Zero is the servo motor's mounting face; rearward is positive, in mm. The shaft must carry:
- the customer's coupling: 19 h6 out to -40, key 6 x 6 x 25 centred at -24.5, M6 x 20 in the end;
- a 20 mm lip seal, its lip at -0.6;
- a bearing of 20 bore, 4.5 to 16.5, and one of 15 bore, 85 to 96, each held both ways;
- a laminated core, 24.2 to 72.2, bore 20.08, with a 2.94 wide tongue reaching in to 8.9 from the axis;
- a 3 mm balance ring of 20.0 bore, pressed on at each end of the core;
- the encoder's hub, with a 1:10 conical bore, 9 across at 98.5, pulled on by an M4 screw from behind.

At the key it sees 392 N across and 8.36 N m, with 147 N along the axis, at up to 6,000 rpm. 50,000 a year.

C45 turns well and can be hardened where the lip runs, so the shaft is turned from bar, its seal land induction hardened, and the seats and encoder cone ground in one setting so that the disc runs true. For that it must run between centres, and a plain tapped hole would give them only a sharp edge: so both holes have a 60° countersink, 8 across at the M6 and 6 across at the M4. The smaller one is 1.7 deep and leaves the hub's M4 x 10 screw just over 4 mm of thread. The hub's designer is asked for a 60° point on the M5 screw that jacks the hub off, as a plain end would sink into the countersink and bear on its first thread.

The standard 19 mm end sets the strength. Side load gives 392 x 29 = 11.4 N m at the front circlip's groove, also 19 across, and so about 17 MPa: plenty in hand.

Diameters fall from a 25 mm collar toward both ends, so everything goes on from its own side. The collar and a circlip hold the front bearing, a shoulder and a circlip the rear one. Bearing seats are 0.01 oversize, with run-out grooves for the wheel. The core's seat is 20.04: free for the sheets, tight for the balance rings. A 3 mm keyway, open to the rear, takes the tongues. A short cone from 19 to 19.95 leads the seal's lip onto its land.

The model, in build123d:

```python
"""Shaft."""

from math import radians, tan
from build123d import *

PITCH = {2.5: 0.45, 3: 0.5, 4: 0.7, 5: 0.8, 6: 1.0}
DRILL_POINT = 140
CENTRE_POINT = 60  # countersinks that carry the shaft between centres for grinding
LEAD_IN = 0.3
OUTPUT_D, OUTPUT_L = 18.994, 40
KEY_W = 6
KEY_Z = -24.5
KEY_FLOOR = 6
KEYWAY_W, KEYWAY_L = 5.98, 25.2  # P9
END_THREAD, END_THREAD_L, END_CENTRE_D = 6, 20, 8
FRONT_BEARING, FRONT_BEARING_Z = (20, 42, 12), 4.5
REAR_BEARING, REAR_BEARING_Z = (15, 35, 11), 85
JOURNAL_PRESS = 0.01
LAND_D, LAND_Z, LAND_CONE = 19.95, -2.5, 1.5
COLLAR_D, CORE_SEAT_D, NECK_D = 25, 20.04, 19.6
STUB_D, STUB_TAPER, STUB_Z, SHAFT_END_Z = 9, 1 / 10, 98.5, 104.5
FRONT_CLIP, REAR_CLIP = (19, 1.2, 13.4), (14.3, 1, 10.2)  # DIN 471: groove, thickness, radius over the lugs
CLIP_PLAY, RELIEF_W, RELIEF_DEPTH = 0.1, 1.1, 0.2
TONGUE_W = 3
TONGUE_FLOOR = 8.8
HUB_THREAD_L, HUB_CENTRE_D = 8.5, 6
STACK_Z = 24.2
STACK_L = 48
BALANCE_T = 3


def slope(length, angle):
    return length * tan(radians(angle))


def level(z):
    return Plane.XY.offset(z)


def facing_front(z):
    """For the hole in the output end; its Z points out of that end."""
    return Plane(origin=(0, 0, z), x_dir=(1, 0, 0), z_dir=(0, 0, -1))


def on_top(x, y, z):
    """For the keyways: a plane that faces up, along +Y, with its own Y toward the output end."""
    return Plane(origin=(x, y, z), x_dir=(1, 0, 0), z_dir=(0, 1, 0))


def half_section(points):
    """A face of (radius, z) points, to be revolved about Z; a third number rounds that corner."""
    with BuildSketch(Plane.XZ) as section:
        Polygon(*[point[:2] for point in points], align=None)
        for r, z, radius in (point for point in points if len(point) == 3):
            fillet(section.vertices().sort_by_distance((r, z, 0))[0], radius)
    return section.sketch


def drill_depth(thread, length):
    return length + 3 * PITCH[thread]


def tapped_hole(thread, length, centre_d):
    """A blind tapped hole with a centre's countersink and the drill's run-out and point, from the origin down."""
    core, depth = (thread - PITCH[thread]) / 2, drill_depth(thread, length)
    with BuildPart() as hole:
        revolve(half_section([(0, 0), (centre_d / 2, 0), (thread / 2, -slope((centre_d - thread) / 2, 90 - CENTRE_POINT / 2)),
                              (thread / 2, -length), (core, -length), (core, -depth),
                              (0, -depth - slope(core, 90 - DRILL_POINT / 2))]), Axis.Z)
    return hole.part


REAR_SEAT_Z = REAR_BEARING_Z + REAR_BEARING[2]
FRONT_JOURNAL_R, REAR_JOURNAL_R = (FRONT_BEARING[0] + JOURNAL_PRESS) / 2, (REAR_BEARING[0] + JOURNAL_PRESS) / 2
COLLAR_Z, CORE_Z, NECK_Z = FRONT_BEARING_Z + FRONT_BEARING[2], STACK_Z - BALANCE_T, STACK_Z + STACK_L + BALANCE_T + 1
JOURNAL_Z = FRONT_BEARING_Z - FRONT_CLIP[1] / 2


def on_cone(z):
    """A point of the cone that centres the encoder's hub without play."""
    return (STUB_D - STUB_TAPER * (z - STUB_Z)) / 2, z


SHAFT_FRONT = [(OUTPUT_D / 2 - 0.5, -OUTPUT_L), (OUTPUT_D / 2, -OUTPUT_L + 0.5), (OUTPUT_D / 2, LAND_Z - LAND_CONE), (LAND_D / 2, LAND_Z),
               (LAND_D / 2, JOURNAL_Z - 0.5), (FRONT_JOURNAL_R, JOURNAL_Z), (FRONT_JOURNAL_R, COLLAR_Z),
               (COLLAR_D / 2 - LEAD_IN, COLLAR_Z), (COLLAR_D / 2, COLLAR_Z + LEAD_IN)]
SHAFT_REAR = [(on_cone(SHAFT_END_Z)[0] - LEAD_IN, SHAFT_END_Z), on_cone(SHAFT_END_Z - LEAD_IN), on_cone(STUB_Z), (REAR_JOURNAL_R - LEAD_IN, STUB_Z),
              (REAR_JOURNAL_R, STUB_Z - LEAD_IN), (REAR_JOURNAL_R, REAR_BEARING_Z), (NECK_D / 2, REAR_BEARING_Z), (NECK_D / 2, NECK_Z + 1),
              (CORE_SEAT_D / 2, NECK_Z), (CORE_SEAT_D / 2, CORE_Z), (COLLAR_D / 2, CORE_Z)]
FRONT_GROOVES = [(FRONT_CLIP[0], FRONT_BEARING_Z - FRONT_CLIP[1] - CLIP_PLAY, FRONT_BEARING_Z),
                 (FRONT_BEARING[0] - 2 * RELIEF_DEPTH, COLLAR_Z - RELIEF_W, COLLAR_Z)]
REAR_GROOVES = [(REAR_CLIP[0], REAR_SEAT_Z, REAR_SEAT_Z + REAR_CLIP[1] + CLIP_PLAY),
                (REAR_BEARING[0] - 2 * RELIEF_DEPTH, REAR_BEARING_Z, REAR_BEARING_Z + RELIEF_W)]
TONGUE_WAY_Z = (STACK_Z - TONGUE_W / 2, REAR_BEARING_Z + TONGUE_W)

with BuildPart() as shaft:
    revolve(half_section([(0, -OUTPUT_L), *SHAFT_FRONT, *reversed(SHAFT_REAR), (0, SHAFT_END_Z)]), Axis.Z)
    for diameter, start, end in FRONT_GROOVES + REAR_GROOVES:
        revolve(half_section([(diameter / 2, start), (COLLAR_D, start), (COLLAR_D, end), (diameter / 2, end)]), Axis.Z, mode=Mode.SUBTRACT)
    with BuildSketch(on_top(0, KEY_FLOOR, KEY_Z)):
        SlotOverall(KEYWAY_L, KEYWAY_W, rotation=90)
    extrude(amount=KEY_W, mode=Mode.SUBTRACT)
    with BuildSketch(on_top(0, TONGUE_FLOOR, sum(TONGUE_WAY_Z) / 2)):  # takes the laminations' tongues
        SlotOverall(TONGUE_WAY_Z[1] - TONGUE_WAY_Z[0], TONGUE_W, rotation=90)
    extrude(amount=TONGUE_W, mode=Mode.SUBTRACT)
    with Locations(facing_front(-OUTPUT_L)):
        add(tapped_hole(END_THREAD, END_THREAD_L, END_CENTRE_D), mode=Mode.SUBTRACT)
    with Locations(level(SHAFT_END_Z)):
        add(tapped_hole(4, HUB_THREAD_L, HUB_CENTRE_D), mode=Mode.SUBTRACT)

result = shaft.part
```
